- Purpose: a fixed abutment for the screw that pushes a track's front idler forward and so tightens the track. Two screws share each idler.
- Datum: the screw's axis, parallel to the flat steel side plate of the track frame and 13 mm from its face.
- Screw: M10 x 100, its head toward the idler, with a 16 mm lock nut on the abutment's far side.
- With a new track the head's underside stands 51.6 mm ahead of the abutment, and the idler must be able to go back 50 mm.
- Behind: a cross beam begins 36 mm behind the abutment's front face. Abutment and 8.4 mm nut must fit in between; the screw's tail runs on through 13 mm holes in the beam.
- Load: 1.5 kN along the screw at full reverse pull.
- Mud and water; adjusted by spanner.
- 1,200 needed a year.

The screw pushes 13 mm away from the plate, so the part is a short bracket that wants to tip: 1.5 kN x 13 mm = 19.5 N m at its root. A block 12 mm thick and 32 mm wide has a section modulus of 768 mm3 there, which makes 25 MPa, easy for S355 and for a weld along both sides.

The 12 mm also gives the M10 thread more than one diameter, and with the lock nut it takes 20.4 of the 36 mm in front of the beam.

It is lasered from plate, then drilled and tapped, since a lasered hole is too hard and rough for a good thread. One edge is straight for the weld. Beyond the screw the block goes on for 12 mm, which leaves 7 mm of steel outside the thread, and its two free corners are rounded to 8 mm.

The model, in CadQuery:

```python
"""Jack lug."""

import cadquery as cq

JACK_OFF = 13
JACK_LUG_T = 12
JACK_LUG_W = 32

result = (
    cq.Workplane("XY")
    .moveTo(-JACK_OFF, -JACK_LUG_W / 2)
    .lineTo(12, -JACK_LUG_W / 2)
    .lineTo(12, JACK_LUG_W / 2)
    .lineTo(-JACK_OFF, JACK_LUG_W / 2)
    .close()
    .extrude(JACK_LUG_T)
    .edges("|Z and >X")
    .fillet(8)
    .cut(cq.Workplane("XY").circle(5).extrude(JACK_LUG_T))
)
```
